This carrier moves all six legs of a toy walker. Zero is its centre, in the plane of its six leg joints. Each leg has a socket for a 7 mm ball, entered from the centre's side: three at 15 mm radius (30°, 150°, 270°) and three at 74 mm (90°, 210°, 330°). On the way to the outer three there is a passage 7 mm wide between 35 and 65 mm radius.

A drive rod comes from above and swivels in the part: 8 mm across down to +4.3 mm, then 6 mm down to -3.1 mm, with a shoulder at +12.1 mm and an 8 mm washer below. A guide plate with a 15.94 x 12.94 mm window, its long side along 0°, must stop the part turning. The window lies 15.6 to 18.2 mm below zero, and the part rises and falls 3 mm each way in it. The drive can put 56 N on any one ball, in any level direction. Greased, indoors. 100,000 a year.

The hard case is 56 N sideways on a ball at 74 mm. I make the long arms 6.2 mm wide, inside the 7 mm passage, and about 12 mm deep at the hub. Slots from above and below leave an H-section with 2.2 mm walls, which moulds evenly. Where the slot starts, 9 mm out, the moment is 56 × 65 = 3,640 N mm on about 70 mm³, or 52 MPa. That calls for 30% glass-filled PA6. It is gated on the hub so that the fibres run along the arms.

The mould parts through the balls. Each is cored by a 2.2 mm hole, which avoids a solid 7 mm lump.

The hub has a stepped bore, 8.2 and 6.2 mm, for the rod. Below it a hollow rectangular stem, 16 x 13 mm at the top and 23 mm long, slides in the window. Its draft is only 0.5°, so over the 6 mm of travel the gap grows from 0.08 to 0.13 mm a side.

The part in CadQuery (millimetres):

```python
"""Star. Three long and three short arms, each with a ball, on a hollow stem that the guide plate keeps from turning."""

import math
import cadquery as cq

FINE_DRAFT = 0.6
CLOSE_PLAY = 0.2
LEG_ANGLES = [270, 330, 30, 90, 150, 210]  # low and high legs in turn, from the front
HIP_R = 41
BALL_D = 7
BALL_NECK = 3.5
NECK_ROOT = 5.2
NECK_L = 11
STAR_HUB_D = 14
STAR_LOW = -3
STAR_STEP = 4
STAR_TOP = 12
JOURNAL_D = 8
JOURNAL_END_D = 6
ARM_W, ARM_WEB, ARM_HIGH, ARM_LOW, ARM_TIP = 6.2, 2.2, 7.5, -4.7, 2.5
STEM_X, STEM_Y, STEM_R, STEM_L, STEM_WALL, STEM_NOSE, STEM_DRAFT = 8, 6.5, 1.5, 23, 2.2, 1, 0.5
HIGH_BALL, LOW_BALL = 33, -26  # from the hip axis, outward


def peg(d, z0, z1, draft=FINE_DRAFT):
    """A round boss or core pin, d across at z0 and narrowing toward z1."""
    high = abs(z1 - z0)
    end = d / 2 - high * math.tan(math.radians(draft))
    return cq.Workplane(obj=cq.Solid.makeCone(d / 2, end, high, cq.Vector(0, 0, z0), cq.Vector(0, 0, z1 - z0)))


def lead_in(d, z, size=0.3):
    """A chamfer at the mouth of a hole, down from z."""
    return peg(d + 2 * size, z, z - size - 0.05, 45)


def stem(depth):
    """The section of the star's stem, so far under the balls."""
    by = depth * math.tan(math.radians(STEM_DRAFT))
    return cq.Sketch().rect(2 * (STEM_X - by), 2 * (STEM_Y - by)).vertices().fillet(STEM_R - by)


def half_arm(r, root):
    """The upper half of an arm, root high at the star's axis."""
    end, slot = r - NECK_L + 3, ARM_W / 2 - ARM_WEB
    plan = [(2, -ARM_W / 2), (end - 14, -ARM_W / 2), (end, 0.3 - ARM_W / 3), (end, ARM_W / 3 - 0.3), (end - 14, ARM_W / 2), (2, ARM_W / 2)]
    side = [(0, 0), (end + 1, 0), (end - 1, ARM_TIP), (0, root)]
    x0, x1 = STAR_HUB_D / 2 + 2, end - 11
    groove = (
        cq.Workplane("XY")
        .center((x0 + x1) / 2, 0)
        .slot2D(x1 - x0 + 2 * slot, 2 * slot)
        .extrude(8 - ARM_WEB / 2, taper=FINE_DRAFT)
        .mirror("XY")
        .translate((0, 0, 8))
    )
    return (
        cq.Workplane("XZ").polyline(side).close().extrude(5, both=True)
        .intersect(cq.Workplane("XY").polyline(plan).close().extrude(9, taper=FINE_DRAFT))
        .cut(groove)
    )


def long_arm(r):
    """An H-section, which bears the drive's full force across the arm as well."""
    return half_arm(r, ARM_HIGH).union(half_arm(r, -ARM_LOW).mirror("XY"))


def ball_end(r):
    """A ball on its neck, along x, with a hole through the ball."""
    neck = [(r - NECK_L, 0), (r - NECK_L, NECK_ROOT / 2), (r - 2.8, BALL_NECK / 2), (r - 2.8, 0)]
    return (
        cq.Workplane("XY").polyline(neck).close().revolve(360, (0, 0, 0), (1, 0, 0))
        .union(cq.Workplane("XY", origin=(r, 0, 0)).sphere(BALL_D / 2))
        .cut(cq.Workplane("XY", origin=(r, 0, 0)).circle(2.2 / 2).extrude(4, both=True))
    )


arm = long_arm(HIP_R + HIGH_BALL)

star = (
    peg(STAR_HUB_D - 0.1, 0, STAR_TOP)
    .union(cq.Workplane("XY").placeSketch(stem(0)).extrude(STEM_L - STEM_NOSE, taper=STEM_DRAFT).mirror("XY"))
    .union(
        cq.Workplane("XY")
        .placeSketch(stem(STEM_L - STEM_NOSE))
        .extrude(STEM_NOSE, taper=40)
        .mirror("XY")
        .translate((0, 0, STEM_NOSE - STEM_L))
    )
)

for angle, ball in zip(LEG_ANGLES, (LOW_BALL, HIGH_BALL) * 3):
    leg = ball_end(HIP_R + ball)
    if ball > 0:
        leg = leg.union(arm)
    star = star.union(leg.rotate((0, 0, 0), (0, 0, 1), angle))

hollow = (
    cq.Sketch()
    .rect(2 * (STEM_X - STEM_WALL + 0.2), 2 * (STEM_Y - STEM_WALL + 0.2))
    .vertices()
    .fillet(1)
)
star = (
    star
    .cut(cq.Workplane("XY", origin=(0, 0, -STEM_L)).placeSketch(hollow).extrude(STEM_L + STAR_LOW, taper=STEM_DRAFT))
    .cut(
        cq.Workplane("XY", origin=(0, 0, STAR_LOW))
        .circle((JOURNAL_END_D + CLOSE_PLAY) / 2)
        .extrude(STAR_TOP - STAR_LOW)
    )
    .cut(peg(JOURNAL_D + CLOSE_PLAY, STAR_TOP, STAR_STEP))
    .cut(lead_in(JOURNAL_END_D + CLOSE_PLAY, STAR_STEP))
    .cut(lead_in(JOURNAL_D + CLOSE_PLAY, STAR_TOP))
)

result = star
```
